The rear end of a small air cylinder is closed by a plug that must seal, hold an elastic stop, and come out again for service. Yearly need: 5,000. Datum is the plug's inner face, positive rearward.

- Recess in the barrel: 7.0 mm diameter, with a shoulder at 0 that opens into a 6.4 mm bore.
- Retaining ring, 7 × 0.4: its front face lies at 3.2.
- Seal: O-ring 5 × 1, nitrile.
- Elastic stop: 3.1 mm stem with a 3.6 mm barb lying from 0.8 to 1.5. It has to snap in and stay.
- Loads: 1.05 MPa at proof, which is 40 N outward, and 75 N blows from the returning piston.
- For service it is pushed out rearward by the rod.

Every feature is round, so the cover is turned from brass bar and nickel plated. It needs no thread: shoulder and retaining ring trap its 3.2 mm length, and with the ring out it slides free. At 6.94 mm diameter it is a slip fit in the recess.

The O-ring groove is 5.4 mm in diameter and 1.4 mm wide, in the middle of the length. It leaves a radial gap of (7.0 − 5.4) / 2 = 0.8 mm, which squeezes the slightly stretched cord by about 17%.

The stop's seat is a 3.0 mm hole, 1.5 mm deep, undercut to 3.7 mm over its last 0.8 mm for the barb. Between undercut and O-ring groove 0.85 mm of brass remains, and 1.7 mm behind the seat. The 0.9 mm flange behind the O-ring groove passes pressure and blows to the ring. Edges broken by 0.15 mm ease both fits.

The part in OpenSCAD (millimetres):

```openscad
// Head cover.

$fn = 96;
eps = 0.01;

RECESS_D = 7.0;
RECESS_L = 5.2;
RING_LIP = 1.5;
RING_GROOVE_W = 0.5;
EDGE_BREAK = 0.15;
PAD_SEAT_D = 3.0;
PAD_SEAT_L = 1.5;
UNDERCUT_D = 3.7;  // takes the barb
UNDERCUT_W = 0.8;
COVER_D = RECESS_D - 0.06;  // slip fit
COVER_L = RECESS_L - RING_LIP - RING_GROOVE_W;
ORING_GROOVE_D = 5.4;  // 17% squeeze on the stretched cord
ORING_GROOVE_W = 1.4;

// Half the section of a round piece, from its corners as [x, diameter].
module half_section(corners) {
    polygon([for (c = corners) [c[1] / 2, c[0]]]);
}

module cover() {
    rotate([0, 90, 0])
        rotate_extrude()
            difference() {
                half_section([
                    [0, 0], [0, COVER_D - 2 * EDGE_BREAK], [EDGE_BREAK, COVER_D],
                    [COVER_L, COVER_D], [COVER_L, 0]
                ]);
                // O-ring groove
                translate([ORING_GROOVE_D / 2, (COVER_L - ORING_GROOVE_W) / 2])
                    square([RECESS_D, ORING_GROOVE_W]);
                // Seat of the rear bumper
                half_section([
                    [-eps, -2 * eps], [-eps, PAD_SEAT_D + 2 * (EDGE_BREAK + eps)],
                    [EDGE_BREAK, PAD_SEAT_D], [PAD_SEAT_L - UNDERCUT_W, PAD_SEAT_D],
                    [PAD_SEAT_L - UNDERCUT_W, UNDERCUT_D], [PAD_SEAT_L, UNDERCUT_D],
                    [PAD_SEAT_L, -2 * eps]
                ]);
            }
}

cover();
```
